We need a plate that closes a motor's drum and carries its electronics. Sizes in mm, z from the drum's front face, centre on the axis.
- Drum: rear face at z 25.5, 78.5 across, bore 68.4, nine M3 on 73 every 40° from 270°. Screws go in at 70°, 110° and 270°; the last lies partly under the cover, so flush: a countersunk M3 with a small head, 4.5 across.
- Rotor below: web top at z 25.9, hub 14 across rising to 28.8.
- Bearing 7 × 3 at x 14.1, z 27 to 30; a gear's 2.9 stub passes through it. The gear, 19.8 across from z 30.4, meshes with a pinion on the axis.
- Circuit board: underside at z 36, M2 screws at (±12.5, 23.4) and (±24, -11). Its socket's underside is at z 30.6, 13.8 wide, from y 21.7 to 34.7.
- Cover: 63.1 inside, with a hood over the leads, 14.2 wide and out to y -34.9; four M2 at radius 26, 45° and on, meeting us at z 36.
- Five motor leads pass at y -30 to -34, within x ±6.
Loads are only handling and plugging. 20,000 a year, tools without slides.

Eight screw posts, a bearing seat and a locating lip on one thin disc call for die casting; milled from solid, most of the metal would be chips. A380 fills walls this thin.

The rim is 2.5 mm thick, but the middle only 1.2 mm, from z 26.8 to 28, which keeps 0.9 mm above the turning web, and 0.5 mm under the bearing's boss. A centre hole of about 15.5 mm clears the hub by 0.7 mm. A turned spigot of 68.36 mm centres the plate in the drum.

The posts are 4.2 mm at the top with 2° of draft, and tapped M2 for 5 mm. All end at z 36, so board and cover share one level. The bearing seat is milled after casting, because its place sets a gear's centre distance. A low saddle supports the socket when a plug is pushed in. The lip, 62.7 mm across, centres the cover with 0.2 mm a side. The hole at 270° is countersunk to 4.8 mm for the small head of 4.5 mm; a usual M3 head of 5.5 mm would stand at least 0.35 mm proud and lift the cover.

The part in build123d (millimetres):

```python
"""Rear plate."""

import functools
import math
from build123d import *

CASE_D, HOUSING_L, PLATE_T = 78.5, 25.5, 2.5
PLATE_TOP = HOUSING_L + PLATE_T
EDGE, MOUTH = 0.3, 0.2  # edge break and lead-in; countersink at a small hole's mouth
BOLT_R, BOLTS, BOLT_START = 36.5, 9, 270  # the drum's rear face: nine M3 on 73
COUNTERSINK_D = 4.8
CORE_DRAFT = 2
CAST_R = 1
ROOT_R = 0.5
ROTOR_ROOM_D = 68.4
TAP_DRILL = {2: 1.6, 3: 2.5, 4: 3.3}
PITCH = {2: 0.4, 3: 0.5, 4: 0.7}
DRILL_POINT, REAM_ROOM = 140, 0.6
SEAT_PLAY = 0.02
ENC_MODULE = 0.6
PINION_TEETH = 16
WHEEL_TEETH = 31
WHEEL_X = ENC_MODULE * (PINION_TEETH + WHEEL_TEETH) / 2
WHEEL_BEARING, WHEEL_BEARING_Z = (3, 7, 3), 27  # 683
PLATE_WEB, PLATE_HOLE_D, PLATE_CENTRE_D = 1.2, 3.2, 15.6
PLATE_SPIGOT_H, PLATE_SPIGOT_ID, SPIGOT_PLAY = 1.5, 65.4, 0.04
LIP_OD, LIP_W, LIP_H, BOSS_DRAFT = 62.7, 1.3, 1.2, 3
POST_D, POST_THREAD = 4.2, 5
WHEEL_BOSS_D, WHEEL_BOSS_Z, WHEEL_BOSS_HOLE = 10, 26.4, 5.8
LEAD_SLOT, LEAD_SLOT_Y = (12.4, 9), -29.4
SADDLE, SADDLE_Y = (13, 1.6), 29.4
COVER_SCREW_R, COVER_SCREWS, COVER_SCREW_START = 26, 4, 45
BOARD_Z = 36
BOARD_SCREWS = [(-12.5, 23.4), (12.5, 23.4), (-24, -11), (24, -11)]
SOCKET = (13.8, 13, 5.4)
UP = (Align.CENTER, Align.CENTER, Align.MIN)
DOWN = (Align.CENTER, Align.CENTER, Align.MAX)


def tan(degrees):
    return math.tan(math.radians(degrees))


def polar(r, degrees):
    return r * math.cos(math.radians(degrees)), r * math.sin(math.radians(degrees))


def half_section(points, rounds=(), radius=CAST_R):
    """The section of a round piece from (radius, z) points; the corners listed in rounds get the casting radius."""
    with BuildSketch(Plane.XZ) as sketch:
        with BuildLine():
            Polyline(*points, close=True)
        make_face()
        if rounds:
            fillet([v for v in sketch.vertices() if any(math.dist((v.X, v.Y), p) < 1e-6 for p in rounds)], radius)
    return sketch.sketch


def drilled(d, depth):
    """The section of a drilled hole from z = 0 down, with the drill's point."""
    return half_section([(0, 0), (d / 2, 0), (d / 2, -depth), (0, -depth - d / 2 / tan(DRILL_POINT / 2))])


def pilot(d):
    """The drill before a reamer."""
    return round(d - 0.2, 1)


def drill_depth(thread, depth):
    return depth + 1.6 * PITCH[thread]


def countersink(d, size):
    """The 90 degree cone that breaks the mouth of a hole of d, from z = 0 down."""
    return Solid.make_cone(d / 2 + size, 0, d / 2 + size, Plane((0, 0, 0), z_dir=(0, 0, -1)))


@functools.cache
def blind_hole(d, depth, tapped=False):
    """A reamed or tapped blind hole from z = 0 down, with its lead-in and the pilot hole that runs on under it."""
    with BuildPart() as hole:
        revolve(drilled(TAP_DRILL[d], drill_depth(d, depth)) if tapped else drilled(pilot(d), depth + REAM_ROOM), Axis.Z)
        Cylinder(d / 2, depth, align=DOWN)
        add(countersink(d, MOUTH if tapped else EDGE))
    return hole.part


COVER_POSTS = [polar(COVER_SCREW_R, COVER_SCREW_START + k * 360 / COVER_SCREWS) for k in range(COVER_SCREWS)]
SOCKET_Z = BOARD_Z - SOCKET[2]


def cast_boss(d, root, end, draft):
    """A boss, d across at its end, with draft and a radius at its root."""
    foot, inside = (d / 2 + abs(end - root) * tan(draft), root), root - math.copysign(0.2, end - root)
    with BuildPart(mode=Mode.PRIVATE) as boss:
        revolve(half_section([(0, end), (d / 2, end), foot, (foot[0] + 0.6, root), (foot[0] + 0.6, inside), (0, inside)], [foot], ROOT_R), Axis.Z)
    return boss.part


def plate_casting(stock=0.0):
    """The rear plate before its holes are cut; stock lies on the spigot and the face round it."""
    rim, spigot, inner, lip = CASE_D / 2, (ROTOR_ROOM_D - SPIGOT_PLAY) / 2, PLATE_SPIGOT_ID / 2, LIP_OD / 2
    web, foot, lean = PLATE_TOP - PLATE_WEB, HOUSING_L - PLATE_SPIGOT_H, 0.1
    if stock:
        fit = [(spigot + stock, foot), (spigot + stock + lean, HOUSING_L - stock), (rim, HOUSING_L - stock)]
    else:
        fit = [(spigot - EDGE, foot), (spigot, foot + EDGE), (spigot, HOUSING_L), (rim - 0.15, HOUSING_L), (rim, HOUSING_L + 0.15)]
    with BuildPart() as plate:
        revolve(half_section([
            (PLATE_CENTRE_D / 2, web), (inner - 3 * lean, web), (inner, foot), *fit, (rim, PLATE_TOP - EDGE), (rim - EDGE, PLATE_TOP),
            (lip, PLATE_TOP), (lip - lean, PLATE_TOP + LIP_H), (lip - LIP_W + lean, PLATE_TOP + LIP_H), (lip - LIP_W, PLATE_TOP),
            (PLATE_CENTRE_D / 2 - lean, PLATE_TOP),
        ], [(inner - 3 * lean, web), (lip - LIP_W, PLATE_TOP)], ROOT_R), Axis.Z)
        with Locations(*COVER_POSTS, *BOARD_SCREWS):
            add(cast_boss(POST_D, PLATE_TOP, BOARD_Z, CORE_DRAFT))
        with Locations((WHEEL_X, 0)):
            add(cast_boss(WHEEL_BOSS_D, PLATE_TOP, WHEEL_BEARING_Z + WHEEL_BEARING[2], BOSS_DRAFT))
            add(cast_boss(WHEEL_BOSS_D, web, WHEEL_BOSS_Z, 10 * BOSS_DRAFT))
        with BuildSketch(Plane.XY.offset(SOCKET_Z)):
            with Locations((0, SADDLE_Y)):
                RectangleRounded(*SADDLE, 0.6)
        extrude(amount=PLATE_TOP - SOCKET_Z, taper=-BOSS_DRAFT)
        for way in (1, -1):
            with BuildSketch(Plane.XY.offset(PLATE_TOP)):
                with Locations((0, LEAD_SLOT_Y)):
                    RectangleRounded(*LEAD_SLOT, 1.5)
            extrude(amount=way * 5, taper=-2 * BOSS_DRAFT, mode=Mode.SUBTRACT)
    return plate.part


with BuildPart() as plate:
    add(plate_casting())
    with Locations((0, 0, PLATE_TOP)):
        with PolarLocations(BOLT_R, BOLTS, BOLT_START):
            Cylinder(PLATE_HOLE_D / 2, PLATE_T, align=DOWN, mode=Mode.SUBTRACT)
            add(countersink(PLATE_HOLE_D, MOUTH), mode=Mode.SUBTRACT)
        with Locations(polar(BOLT_R, BOLT_START)):
            Cone(0, COUNTERSINK_D / 2, COUNTERSINK_D / 2, align=DOWN, mode=Mode.SUBTRACT)
    with Locations(*[(x, y, BOARD_Z) for x, y in COVER_POSTS + BOARD_SCREWS]):
        add(blind_hole(2, POST_THREAD, True), mode=Mode.SUBTRACT)
    with Locations((WHEEL_X, 0, WHEEL_BEARING_Z)):
        Cylinder((WHEEL_BEARING[1] + SEAT_PLAY) / 2, WHEEL_BEARING[2], align=UP, mode=Mode.SUBTRACT)
        Cylinder(WHEEL_BOSS_HOLE / 2, WHEEL_BEARING[2], mode=Mode.SUBTRACT)
    with Locations((WHEEL_X, 0, WHEEL_BEARING_Z + WHEEL_BEARING[2])):
        Cone(WHEEL_BEARING[1] / 2 - EDGE, WHEEL_BEARING[1] / 2 + EDGE, 2 * EDGE, align=DOWN, mode=Mode.SUBTRACT)

result = plate.part
```
